Background: the front end of a small motor, between its tube and a gearhead. Zero is the tube's front end; plus is rearward.

- Tube: 45 mm outside, 40 mm bore, three countersunk M2.5 screws at 120 degrees, 4 mm in; they reach 3.7 mm inside the bore.
- Gearhead: flat face at −3 mm with a recess 22 mm wide and 2.3 deep; four M3 screws on a 29 mm circle reach 6.3 mm in.
- Bearing 608 (22 mm outside, 7 wide) from 0.5 to 7.5 mm. It must slide under a wave washer, which stands ahead of it on a shim and needs 2 mm with it.
- Circlip DIN 472 22 × 1 at 8.1 mm keeps the bearing in.
- A press sleeve must reach the bearing's inner ring, 12.5 mm across, from the front.
- Winding and rotor begin at 11.5 mm.
- Loads: a 0.3 kg rotor at 8,000 rpm, 30 N of spring force, 0.74 N m.
- 1,000 a year.

The rotor's running gap depends on how well the bearing pocket sits in the tube. I turn the shield from 6061 and cut pocket and spigot in one chucking.

The spigot is 39.98 mm and 10.5 mm long, enough for the radial screws and the circlip, and it ends 1 mm before the winding. The pocket is 22.01 mm, so the outer ring slides. It starts 2 mm ahead of the bearing to hold shim and spring. The circlip's groove is 23 mm across.

In front, a 13 mm hole lets the press sleeve through. A 21.98 mm pilot, 2 mm high, centres the gearhead, and a 3 mm rim fills the space between gearhead and tube.

The M3 threads are 7 mm deep for 6.3 mm of screw and keep 2 mm of wall to the pocket. The three M2.5 threads come in from the side, 4.8 mm deep. Turned to 0, 120 and 240 degrees against 45 degrees for the M3 ones, the nearest pair passes with 1 mm between.

The model, in CadQuery:

```python
"""Front shield. z = 0 is the pilot's front face, 5 mm ahead of the tube's front end, and z runs to the rear.
A name that ends in _AT is a distance behind the gearhead's front mounting face."""

import math
import cadquery as cq

LEAD_IN = 0.3
SLIP = 0.02  # comes off a spigot
SLIDE = 0.01  # goes onto the seat of a bearing ring that must slide
PITCH = {2: 0.4, 2.5: 0.45, 3: 0.5, 4: 0.7, 12: 1.5, 16: 1.5}
TAP_DRILL = {2: 1.6, 2.5: 2.05, 3: 2.5, 4: 3.3, 12: 10.5, 16: 14.5}
DRILL_POINT = 140
ROTOR_BEARING = (8, 22, 7, 12.5)  # 608-2Z C3
ROTOR_SPRING = (21.6, 17.8, 1.5, 0.3)  # 2.06 free
SHIM_T = 0.5  # nominal: the shim ahead of the wave washer is picked, in tenths, to give the washer its fitted height
SHIELD_CLIP = (23, 1, 2.5, 4.2, 2, 5.1)  # DIN 472 22 x 1
CLIP_PLAY = 0.1
GEARHEAD_L = 55.5
ADAPTER_CIRCLE = 29
MOTOR_D = 45
FRONT_RIM = 3
TUBE_FRONT_BORE = 40
MOTOR_PILOT_D, MOTOR_PILOT_H = 22, 2
FRONT_SPIGOT_L = 10.5
SHAFT_HOLE = 13  # lets a press sleeve reach the inner ring
ADAPTER_THREAD_DEPTH = 7
RADIAL_SCREW = 2.5
RADIAL_FROM_END = 4
RADIAL_ANGLES = (0, 120, 240)
RADIAL_DEPTH = 4.8
TUBE_AT = GEARHEAD_L + FRONT_RIM
FRONT_BEARING_AT = TUBE_AT + 0.5
FRONT_CLIP_AT = FRONT_BEARING_AT + ROTOR_BEARING[2] + 0.6  # the bearing slides this far before the clip stops it
ROTOR_SPRING_AT = FRONT_BEARING_AT - ROTOR_SPRING[2]


def clip_groove(d, clip, front, behind=None):
    """The groove of a circlip in a bore or shaft of diameter d, which may go on with another diameter behind it."""
    rear = front + clip[1] + CLIP_PLAY
    return [(d, front), (clip[0], front), (clip[0], rear), (behind or d, rear)]


FRONT_SEAT_D = ROTOR_BEARING[1] + SLIDE
FRONT_SHIELD_AT = GEARHEAD_L - MOTOR_PILOT_H
FRONT_SHOULDER = MOTOR_PILOT_H + FRONT_RIM
FRONT_SHIELD_L = FRONT_SHOULDER + FRONT_SPIGOT_L
FRONT_POCKET = ROTOR_SPRING_AT - SHIM_T - FRONT_SHIELD_AT
FRONT_SHIELD = ([(MOTOR_PILOT_D - SLIP, 0, LEAD_IN), (MOTOR_PILOT_D - SLIP, MOTOR_PILOT_H), (MOTOR_D, MOTOR_PILOT_H, 0.5), (MOTOR_D, FRONT_SHOULDER),
                 (TUBE_FRONT_BORE - SLIP, FRONT_SHOULDER), (TUBE_FRONT_BORE - SLIP, FRONT_SHIELD_L, 0.5)],
                [(SHAFT_HOLE, 0), (SHAFT_HOLE, FRONT_POCKET), (FRONT_SEAT_D, FRONT_POCKET),
                 *clip_groove(FRONT_SEAT_D, SHIELD_CLIP, FRONT_CLIP_AT - FRONT_SHIELD_AT), (FRONT_SEAT_D, FRONT_SHIELD_L, LEAD_IN)])


def chamfered(outside, inside):
    """The turned outline as one loop of plain (diameter, z) corners, with the chamfers worked in."""
    loop = [*outside, *reversed(inside)]
    corners = []
    for k, (d, z, *edge) in enumerate(loop):
        if not edge:
            corners.append((d, z))
            continue
        for other in (loop[k - 1], loop[(k + 1) % len(loop)]):
            way = cq.Vector((other[0] - d) / 2, other[1] - z, 0).normalized() * edge[0]
            corners.append((d + 2 * way.x, z + way.y))
    return corners


def turned(outside, inside):
    """A turned piece, revolved about z."""
    points = [(d / 2, z) for d, z in chamfered(outside, inside)]
    return cq.Workplane("XZ").polyline(points).close().revolve(360, (0, 0, 0), (0, 1, 0))


def polar(r, degrees):
    return (r * math.cos(math.radians(degrees)), r * math.sin(math.radians(degrees)))


def drilled_depth(thread, depth):
    """How deep the full diameter of the tap drill goes for a blind thread."""
    return round(depth + 1.5 * PITCH[thread] + 0.15, 1)


def point_length(d):
    return d / 2 / math.tan(math.radians(DRILL_POINT / 2))


def tapped(thread, depth):
    """A blind tapped hole that runs from the origin along +z, with the drill's point."""
    core, floor = TAP_DRILL[thread], drilled_depth(thread, depth)
    return turned([(thread, -0.5), (thread, depth), (core, depth), (core, floor)], [(0, -0.5), (0, floor + point_length(core))])


def radial(r, degrees, z):
    """A place on a round face, with its z toward the axis."""
    return cq.Location(cq.Plane(origin=(*polar(r, degrees), z), xDir=(0, 0, 1), normal=(*polar(-1, degrees), 0)))


shield = turned(*FRONT_SHIELD)
axial, across = tapped(3, ADAPTER_THREAD_DEPTH), tapped(RADIAL_SCREW, RADIAL_DEPTH)
for a in range(45, 360, 90):
    shield = shield.cut(axial.translate((*polar(ADAPTER_CIRCLE / 2, a), MOTOR_PILOT_H)))
for a in RADIAL_ANGLES:
    place = radial(TUBE_FRONT_BORE / 2, a, FRONT_SHOULDER + RADIAL_FROM_END)
    shield = shield.cut(cq.Workplane(obj=across.val().moved(place)))

result = shield
```
